Design the base on which a circulation pump and its filter stand in front of a washing tank. It rests on two 40 mm wide rails that run left to right, 360 mm apart between centres.

Datum: the front rail's centre line at the tank's middle, x to the right, y to the rear. The rails have M6 threads at x = ±325, on both centre lines. The pump (19 kg) is held by M8 screws from above at x = -305 and -155, y = 30 and 130. The filter (16 kg) uses M8 screws at x = 64 and 196, y = 174 and 306. At the dryer a 36 kg blower takes the pump's holes.

Nobody can reach underneath once it is in place. Pump and filter must each come off alone. Expect splashes of wash water. Quantity: 24 a year.

Since nobody can reach below, every screw has to go in from above and find its own thread. That decides on a thick flat plate: 8 mm gives an M8 thread 6.4 pitches, with no nuts.

The plate is 700 x 420 mm. It reaches 30 mm beyond both rail centres and 25 mm beyond the outer screws, so the rails are covered across their full width.

The blower is the worst load. Taken at mid-span on a strip only 150 mm wide, it gives 353 N x 360 / 4 = 31.8 N m. Divided by 1,600 mm³ that is 20 MPa, so the plate needs no ribs or folded edges.

Stainless 304 stands the splashes bare. The outline, with 10 mm corners, is laser-cut; the holes are drilled in a jig. Four are 6.6 mm clearance holes for the rails, and eight are tapped M8. One pattern serves both the pump and the blower.

The model, in CadQuery:

```python
"""Skid.

x runs from the tank's middle. The datum, the front rail's centre line, lies at y = 290 here, and the rails' top, on which the plate rests, at z = 220.
"""

import cadquery as cq


def corners(u, v):
    return [(-u, -v), (u, -v), (u, v), (-u, v)]


CLEAR = {4: 4.5, 5: 5.5, 6: 6.6, 8: 9, 24: 25}  # clearance holes; a tapped hole has its thread's size
BOTH = (-1, 1)
BASE = 100
BASE_Z = 80
DECK = BASE_Z + BASE
SKID_RAIL, SKID_Y, SKID_T, SKID_W, SKID_SCREW_X = 40, (290, 650), 8, 700, 325
SKID_Z = DECK + SKID_RAIL + SKID_T
PUMP_X = -230
FILTER_X = 130
PUMP_Y = 530
PUMP_SCREWS = [(PUMP_X + x, 370 + y) for x, y in corners(75, 50)]
FILTER_SCREWS = [(FILTER_X + x, PUMP_Y + y) for x, y in corners(66, 66)]

skid = (
    cq.Workplane("XY", origin=(0, 0, SKID_Z - SKID_T))
    .center(0, sum(SKID_Y) / 2)
    .rect(SKID_W, SKID_Y[1] - SKID_Y[0] + 2 * 30)
    .extrude(SKID_T)
    .edges("|Z")
    .fillet(10)
    .faces(">Z")
    .workplane(origin=(0, 0, SKID_Z))
    .pushPoints([(s * SKID_SCREW_X, y) for s in BOTH for y in SKID_Y])
    .hole(CLEAR[6])
    .pushPoints(PUMP_SCREWS + FILTER_SCREWS)
    .hole(8)
)

result = skid
```
